- Lifts a drone while turning clockwise, seen from above.
- Thrust: about 4 N in hover, 12.5 N at 8,000 rpm. The motor gives 0.18 N m continuously and 0.24 N m at its peak.
- Seat: flat, 17 mm across, with radial serrations outside a radius of 5.5 mm. An M5 stud, 5 mm across and 14 mm long, rises from it.
- A 1 mm washer and a 5 mm high lock nut go on top and need the stud's full thread.
- Two of an aircraft's four hang under their motors, still the same way up: there the stud points down, the hub's top face meets the seat, and the washer and nut go on from below.
- Beside a hanging propeller, a leg stands 162 mm from the rotor's axis at the height of the blade tips.
- The next rotor, of equal diameter, has its axis 320 mm away.
- Outdoor use, with knocks from grass and twigs.
- Replaced often, so it must be cheap: 8,000 a year for new aircraft.

Two blades sweep 279 mm, which leaves 41 mm to the next disc and, under an arm, 22 mm to the leg. The pitch is 119 mm: at 8,000 rpm that is 16 m/s of advance, and at 75 mm radius the blade stands at 14°. The chord is widest there, 32 mm, and the thickness falls from 4 mm at the root to 1.2 mm at the tip.

Glass-filled nylon, injection moulded, is stiff, takes knocks and makes a cheap spare. The mould asks for a trailing edge that fills, so it ends in a land up to 0.9 mm thick instead of a knife edge. The hub's flank has 1.5° of draft both ways from mid-height.

The hub is 14 mm across, so it overlaps the serrations by about 1.4 mm all round, and the nut presses it into them. At 6.5 mm high it leaves 7.5 mm of stud for the 6 mm of washer and nut. The bore is 5.1 mm. Near the hub the twist is held to 1° per millimetre of radius, so the root runs into the hub at a flat angle.

The part in CadQuery (millimetres):

```python
"""Clockwise propeller."""

import math
import cadquery as cq

DRAFT = 1.5
PROP_PITCH = 119
HUB_D, HUB_H, HUB_BORE = 14, 6.5, 5.1
BLADE = [(4, 9, 4), (16, 13, 3.6), (30, 20, 3), (45, 26, 2.6), (60, 30, 2.3), (75, 32, 2.1), (90, 31, 1.9),
         (104, 28, 1.8), (117, 23, 1.6), (127, 18, 1.5), (134, 13, 1.4), (139.5, 6, 1.2)]
ROOT_TWIST = 1  # degrees a millimetre, up to the pitch angle
BLADE_Z, CAMBER = 6.8, 0.04
TRAILING_EDGE = 0.9  # thick enough to fill


def blade_point(station, along, lift, hand):
    """A point of a blade section: along runs from the leading edge (0) to the trailing edge (1), lift from the camber line."""
    radius, chord, _ = station
    angle = min(math.atan(PROP_PITCH / (2 * math.pi * radius)), math.radians(ROOT_TWIST * radius))
    middle = BLADE_Z - (BLADE_Z - HUB_H / 2) * math.exp(-(radius / (2 * HUB_D)) ** 2)
    ahead = (0.45 - along) * chord
    camber = 4 * CAMBER * chord * along * (1 - along)
    return cq.Vector(radius, hand * ahead * math.cos(angle), middle + (0.5 - along) * chord * math.sin(angle) + camber + lift)


def blade_section(station, hand):
    """An aerofoil with a round nose and a land at its trailing edge."""
    def half(along):
        return 1.3 * (station[2] - TRAILING_EDGE) * math.sqrt(along) * (1 - along) + TRAILING_EDGE / 2 * math.tanh(12 * math.sqrt(along))

    steps = [k / 7 for k in range(-7, 8)]
    points = [blade_point(station, s * s, math.copysign(half(s * s), s), hand) for s in steps]
    return cq.Wire.assembleEdges([cq.Edge.makeSpline(points, parameters=steps), cq.Edge.makeLine(points[-1], points[0])])


hand = -1

lean = HUB_H / 2 * math.tan(math.radians(DRAFT))
blade = cq.Workplane(obj=cq.Solid.makeLoft([blade_section(station, hand) for station in BLADE]))
hub = (
    cq.Workplane("XZ")
    .polyline([(HUB_BORE / 2, 0), (HUB_D / 2 - lean, 0), (HUB_D / 2, HUB_H / 2), (HUB_D / 2 - lean, HUB_H),
               (HUB_BORE / 2, HUB_H)])
    .close()
    .revolve(360, (0, 0, 0), (0, 1, 0))
)

result = hub.union(blade).union(blade.rotate((0, 0, 0), (0, 0, 1), 180))
```
